A suction cup on a robot's tooling has to stand 290 mm from the clamp that carries it, and this part bridges that distance, with both joints free to be set in angle and then locked. At each end an M10 screw passes through it, the two parallel to each other, into a clamp boss 30 mm wide at one end and a cup holder 28 mm square at the other, each of which needs a flat face to bear on. A diamond-coated friction shim, 20 mm across and 0.2 mm thick, lies between the stalk and the clamp boss. The cup pulls with up to 75 N in any direction, 92 mm from the far pivot, low weight matters at the end of a fast arm, the air carries oil mist, and 80 are needed a year.

The worst load is 75 N sideways with the cup set in line with the stalk, 75 × 382 = 28 700 Nmm at the clamp's pivot. I start from 22 mm round bar in 6061-T6, which needs no work along its length and has no edges to cut hoses.

At each end two flats are milled, 14 mm apart, so clamp and holder can bear on either side and be locked by friction at the angle that the panel needs. The worst load can also turn the stalk on the clamp, with the same 28 700 Nmm. At 25 kN of preload, which the aluminium stands under the screw's head, plain faces in oil mist hold only about 0.12 × 25 000 × 7.5 = 22 500 Nmm, so this joint needs its friction shim, which trebles the grip to about 67 000 Nmm. The holder's joint sees 75 × 92 = 6900 Nmm and holds without one. The flats reach 27 mm inward from the pivot, which lets the 30 mm boss turn freely. The bar runs on 15 mm past each pivot.

The weakest section is across the flats at the 11 mm screw hole. Its modulus is about 264 mm³, so the stress is 109 MPa, well under the alloy's yield. Both ends are alike, so the stalk can't be fitted the wrong way round. The finish is black anodising.

The model, in CadQuery:

```python
"""Long stalk."""

import cadquery as cq

CLEAR = {3: 3.4, 4: 4.5, 5: 5.5, 6: 6.6, 8: 9, 10: 11, 12: 13.5, 16: 17.5, 20: 22}
STALK_D = 22
STALK_FLAT = 14
STALK_END = 15
STALKS = [(-1, 1262, 290, 35, -35), (-1, 1045, 90, 22, -23), (1, 1005, 195, 120, 36)]

length = STALKS[0][2]
pivots = [(0, 0), (0, length)]

flats = (
    cq.Workplane("XZ")
    .workplane(offset=STALK_FLAT / 2)
    .pushPoints(pivots)
    .rect(2 * STALK_D + 6, 54)
    .extrude((STALK_D - STALK_FLAT) / 2 + 0.5)
)

result = (
    cq.Workplane("XY")
    .workplane(offset=-STALK_END)
    .circle(STALK_D / 2)
    .extrude(length + 2 * STALK_END)
    .cut(flats)
    .cut(flats.mirror("XZ"))
    .copyWorkplane(cq.Workplane("XZ", origin=(0, -STALK_D / 2, 0)))
    .pushPoints(pivots)
    .hole(CLEAR[10])
)
```
